This is the squeezed arm of a corded hair straightener; it also houses the electronics. In mm, x runs forward from the pivot, z outward from the plane where the arms meet.

- Turns on a 4.47 pin; room for lugs 6.0 to 8.9 either side of the middle. Tips (x 227) stay in line within 1.5.
- Clears the other arm, open and shut: round 17 ears and caps on the pivot, 8.9 to 14.2 either side of the middle, and a tail cover behind them, up to z 8 (shut position).
- Opens 13° until it meets a stop at x -22, z 7.6 (shut position), with 10 N.
- Takes 2.2 screws at y ±7.7: x 22 from z 5.2, x 121.3 from z 6.4. Cover joint at z 3.5, nose joint at x 125.5; 40 N on the plate at x 174.
- Backs a spring seat at x 15.5, z 10, against 23 N; leads pass behind it.
- Holds a board, top at z 8, by 1.7 x 5 screws through holes at (29.5, 7.7), (60.5, -7.7), (108.5, 7.7).
- Seats a 90 x 14.6 oval panel, back at z 12.8, centred at x 65, with three 1.6 studs (x 24.5, 86.5, 104), keys (x 34.2, 45, 55.8) and display (x 73.5).
- 50,000 a year.

One piece has to join a hinge, a grip and a housing, so I mould it in flame-retardant PBT-GF30 with a 1.6 mm wall. It ends at x 125.5, short of the hot plate.

Moulded pivot holes would not line up well enough for the tips. Both lugs are therefore moulded solid, then drilled and reamed to 4.5 mm in one stroke of a stepped tool, which leaves 0.03 mm of play on the pin. Ribs 1.6 mm thick run fore and aft in line with the lugs and tie them into the shell.

The stop is a 3 mm post under the tail, with its end cut at 13° so that it lands flat. Two ribs reach down to z 10 behind the spring seat, and the leads run in the 5.6 mm between them.

Cover screws get 5.1 mm bosses with 1.8 mm pilots, each tied to the side wall. The panel lies in a rebate with a 1.2 mm floor, pierced for keys, display and studs. A small pocket at its rear end clears the panel's gate mark.

The part in FreeCAD (millimetres):

```python
"""Control handle."""

import math

import FreeCAD as App
import Part
from FreeCAD import Vector

DRAFT, PLAY = 0.7, 0.2
OPEN = 13
WALL = 1.6
RIM, BACK = 3.5, 15
TAIL = -36
SEAM = 125.5
HIGH, FULL = BACK - RIM, 0.8
GRIP = [(12, 13.9, HIGH, FULL), (40, 13.6, HIGH, FULL), (70, 13.4, HIGH, FULL), (100, 13.6, HIGH, FULL), (SEAM + 1, 13.8, HIGH, FULL)]
CONTROL_ROWS = [(-30, 10.5, 11.2, 0.62), (-19, 12.5, 11.4, 0.72), (-4, 13.7, HIGH, FULL), *GRIP]
CONTROL_TAIL = [(-3, RIM), (-18, 9.5), (-29, 14)]
CAP_D = 17
HINGE_R = CAP_D / 2 + PLAY
EAR_IN = 8.9
LUG_R, LUG_IN = 4.5, 6.2
HINGE_RIBS, RIB_T = [(-13, -5, 9.9), (-6.4, 0, 6.5), (0, 18, 4), (17, 20.5, 5.8)], 1.6  # from x, to x, and the z they reach down to
PIVOT_BORE = 4.5
STOP_X, STOP_Z = -22, 7.6
SPRING_X = 15.5
SEAT_FLOOR = 8.5
SEAT_BACK = SEAT_FLOOR + 1.5
SCREW_Y = 7.7
FRONT_SCREWS = [(121.3, y) for y in (SCREW_Y, -SCREW_Y)]
REAR_SCREWS = [(22, y) for y in (SCREW_Y, -SCREW_Y)]
BOSS_D = 5.1
PILOT_D = 1.8
WELL_Z = 5.2
TONGUE_Z = 6.4
PILOT_END = 12.3
PANEL_X, PANEL_L, PANEL_HALF, PANEL_END_R = 65, 90, 7.3, 4
PANEL_Z, PLINTH_Z = 12.8, 11.6
GATE_ROOM = (2.2, 4)  # a pocket behind the panel's rear end takes its gate mark
STUDS = [(x, 0) for x in (24.5, 86.5, 104)]
STUD_D = 1.6
KEY = (7.6, 6.8)
KEY_R = 1.2
KEY_PITCH = 10.8
KEYS_X = [45 + k * KEY_PITCH for k in (-1, 0, 1)]
DISPLAY_X = 73.5
WINDOW = (17, 9.4)
BOARD_Z = 6.8
BOARD_T = 1.2
BOARD_TOP = BOARD_Z + BOARD_T
BOARD_SCREWS = [(29.5, SCREW_Y), (60.5, -SCREW_Y), (108.5, SCREW_Y)]
BOARD_BOSS = 4.1
BOARD_PILOT = 1.4


def sin(degrees):
    return math.sin(math.radians(degrees))


def cos(degrees):
    return math.cos(math.radians(degrees))


def spline(points):
    curve = Part.BSplineCurve()
    curve.interpolate(points)
    return curve


def rounded(length, width, radius, z):
    """A rectangle with round corners."""
    x, y = length / 2 - radius, width / 2 - radius
    corners = [(x, y), (-x, y), (-x, -y), (x, -y)]
    arcs = [
        Part.makeCircle(radius, Vector(cx, cy, z), Vector(0, 0, 1), 90 * k, 90 * k + 90)
        for k, (cx, cy) in enumerate(corners)
    ]
    edges = []
    for arc, following in zip(arcs, arcs[1:] + arcs[:1]):
        edges += [arc, Part.makeLine(arc.Vertexes[-1].Point, following.Vertexes[0].Point)]
    return Part.Wire(edges)


def blocks(points, length, width, z0, z1, taper=DRAFT, radius=0):
    """Blocks from z0, narrowing by the draft toward z1."""
    height = abs(z1 - z0)
    narrow = height * math.tan(math.radians(taper))
    if radius:
        outlines = [
            rounded(length, width, radius, z0),
            rounded(length - 2 * narrow, width - 2 * narrow, radius - narrow, z1),
        ]
        block = Part.makeLoft(outlines, True, True)
    else:
        x, y = length / 2, width / 2
        block = Part.makeWedge(-x, 0, -y, narrow - y, narrow - x, x, height, y, y - narrow, x - narrow)
        block = block.rotated(Vector(0, 0, 0), Vector(1, 0, 0), math.copysign(90, z1 - z0))
        block = block.translated(Vector(0, 0, z0))
    return Part.makeCompound([block.translated(Vector(px, py, 0)) for px, py in points])


def bars(x0, x1, y0, y1, z0, z1, taper=DRAFT):
    """A block from y0 to y1 on each side of the arm; one block across the middle if y0 is 0."""
    middles = [(y0 + y1) / 2, -(y0 + y1) / 2] if y0 else [0]
    return blocks([((x0 + x1) / 2, y) for y in middles], x1 - x0, y1 - y0 if y0 else 2 * y1, z0, z1, taper)


def posts(points, d, z0, z1, taper=DRAFT):
    height = abs(z1 - z0)
    end = d / 2 - height * math.tan(math.radians(taper))
    return Part.makeCompound(
        [Part.makeCone(d / 2, end, height, Vector(x, y, z0), Vector(0, 0, z1 - z0)) for x, y in points]
    )


def section(x, half, high, full, wall=0):
    """The D-shaped outline across an arm, inset by wall."""
    half, high, shoulder = half - wall, high - wall, 0.3 + 0.68 * full
    side = [(half, 0), (half - 0.025 * high, shoulder * high), (full * half, (1.6 - shoulder / 2) * high)]
    poles = [Vector(x, y, RIM + z) for y, z in side] + [Vector(x, -y, RIM + z) for y, z in side[::-1]]
    curve = Part.BezierCurve()
    curve.setPoles(poles)
    return Part.Wire([curve.toShape(), Part.makeLine(poles[-1], poles[0])])


def skin(rows, wall=0):
    """The smooth body through the rows, lofted at even steps."""
    guides = [spline([Vector(row[0], row[k], 0) for row in rows]) for k in (1, 2, 3)]
    steps = zip(*(guide.discretize(Number=24) for guide in guides))
    sections = [section(half.x, half.y, high.y, full.y, wall) for half, high, full in steps]
    return Part.makeLoft(sections, True, False, False, 8)


def oval(grow, z0, z1):
    """The panel's outline: two long arcs and two round ends."""
    reach, step = PANEL_L / 2 - PANEL_END_R, PANEL_HALF - PANEL_END_R
    big = (reach**2 + step**2) / (2 * step)
    narrow = abs(z1 - z0) * math.tan(math.radians(DRAFT))
    outlines = []
    for z, g in ((z0, grow), (z1, grow - narrow)):
        x, y = reach * (1 + (PANEL_END_R + g) / big), (PANEL_END_R + g) * (1 - step / big)
        long, wide = PANEL_L / 2 + g, PANEL_HALF + g
        ends = [Vector(PANEL_X + px, py, z) for px, py in ((-x, y), (x, y), (x, -y), (-x, -y))]
        middles = [Vector(PANEL_X + px, py, z) for px, py in ((0, wide), (long, 0), (0, -wide), (-long, 0))]
        outlines.append(
            Part.Wire([Part.Arc(ends[k], middles[k], ends[(k + 1) % 4]).toShape() for k in range(4)])
        )
    return Part.makeLoft(outlines, True, True)


def across(d):
    """A cylinder on the pivot's axis."""
    return Part.makeCylinder(d / 2, 40, Vector(0, 20, 0), Vector(0, -1, 0))


def bosses(points, z):
    """Screw bosses that rise from the shell to z, each tied to the side wall by a rib."""
    ribs = blocks([(x, math.copysign(11.5, y)) for x, y in points], 1.3, 5, BACK, z + 0.6)
    return posts(points, BOSS_D, BACK, z).fuse(ribs)


def spring_rests():
    """Two ribs that back the spring's seat; the leads run between them."""
    return bars(SPRING_X - 2, SPRING_X + 2, 2.8, 3.9, BACK, SEAT_BACK)


def pilots(points, z, end=PILOT_END, d=PILOT_D):
    return posts(points, d, z, end, taper=0.5)


def ears(radius, y0, y1, rows):
    """A round-ended ear on each side, from the pivot into the shell."""
    outside = Part.makeBox(40, 40, 20, Vector(-20, -20, RIM)).cut(skin(rows, WALL / 3))
    start = Vector(-radius * cos(1), 20, -radius * sin(1))
    end = Vector(radius * cos(1), 20, -radius * sin(1))
    arc = Part.Arc(start, Vector(0, 20, -radius), end).toShape()
    sides = Part.makePolygon(
        [
            end,
            Vector(radius + BACK * sin(1), 20, BACK),
            Vector(-radius - BACK * sin(1), 20, BACK),
            start,
        ]
    )
    return (
        Part.Face(Part.Wire([arc] + sides.Edges))
        .extrude(Vector(0, -40, 0))
        .common(bars(-20, 20, y0, y1, BACK, -radius - 1, taper=0.55))
        .cut(outside)
    )


def below_control_rim():
    """All that lies on the plate side of the control handle's rim, which sweeps up over the tail cover."""
    sweep = [Vector(x, 100, z) for x, z in CONTROL_TAIL]
    x, z = CONTROL_TAIL[-1]
    corners = [(x - 0.3, z + 3), (-200, BACK + 2), (-200, -100), (300, -100), (300, RIM)]
    rest = Part.makePolygon([sweep[-1]] + [Vector(cx, 100, cz) for cx, cz in corners] + [sweep[0]])
    return Part.Face(Part.Wire([spline(sweep).toShape()] + rest.Edges)).extrude(Vector(0, -200, 0))


def panel_seat():
    """The panel's rebate, with holes for its studs, a window for the display and one for all keys, with room at its ends for their gate marks."""
    return oval(0.25, BACK + 1, PANEL_Z).multiFuse(
        [
            blocks([(KEYS_X[1], 0)], 2 * KEY_PITCH + KEY[0] + 3.2, KEY[1] + 2.1, PANEL_Z, PLINTH_Z - 0.5, radius=KEY_R + 1),
            blocks([(DISPLAY_X, 0)], WINDOW[0] - 1, WINDOW[1] - 1, PANEL_Z, PLINTH_Z - 0.5, radius=0.6),
            posts(STUDS, STUD_D + PLAY, PANEL_Z, PLINTH_Z - 0.5),
        ]
    )


def control_moulding():
    above_stop = Part.makeBox(80, 20, 20, Vector(-40, -10, STOP_Z)).rotated(Vector(0, 0, 0), Vector(0, 1, 0), OPEN)
    stop = posts([(STOP_X * cos(OPEN) + STOP_Z * sin(OPEN), 0)], 3, BACK, STOP_Z).common(above_stop)
    inside = [
        bosses(FRONT_SCREWS, TONGUE_Z),
        bosses(REAR_SCREWS, WELL_Z),
        spring_rests(),
    ]
    for x0, x1, z in HINGE_RIBS:
        inside.append(bars(x0, x1, SCREW_Y - RIB_T / 2, SCREW_Y + RIB_T / 2, BACK, z))
    inside += [posts(BOARD_SCREWS, BOARD_BOSS, BACK, BOARD_TOP), oval(1.4, BACK, PLINTH_Z)]
    handle = stop.multiFuse(inside).common(skin(CONTROL_ROWS, WALL / 2))
    shell = skin(CONTROL_ROWS).cut(skin(CONTROL_ROWS, WALL)).cut(below_control_rim()).cut(across(2 * HINGE_R))
    return (
        shell.fuse(handle)
        .common(bars(TAIL, SEAM, 0, 20, RIM, BACK + 1))
        .fuse(ears(LUG_R, LUG_IN, EAR_IN - 0.1, CONTROL_ROWS))
        .cut(panel_seat())
        .cut(blocks([(PANEL_X - (PANEL_L + GATE_ROOM[0]) / 2 + 0.4, 0)], *GATE_ROOM, PLINTH_Z, PANEL_Z + 1))
        .cut(pilots(FRONT_SCREWS, TONGUE_Z))
        .cut(pilots(REAR_SCREWS, WELL_Z))
        .cut(pilots(BOARD_SCREWS, BOARD_TOP, BOARD_Z + 5.5, BOARD_PILOT))
    )


moulding = control_moulding()

result = moulding.cut(across(PIVOT_BORE)).removeSplitter()
Part.show(result)
```
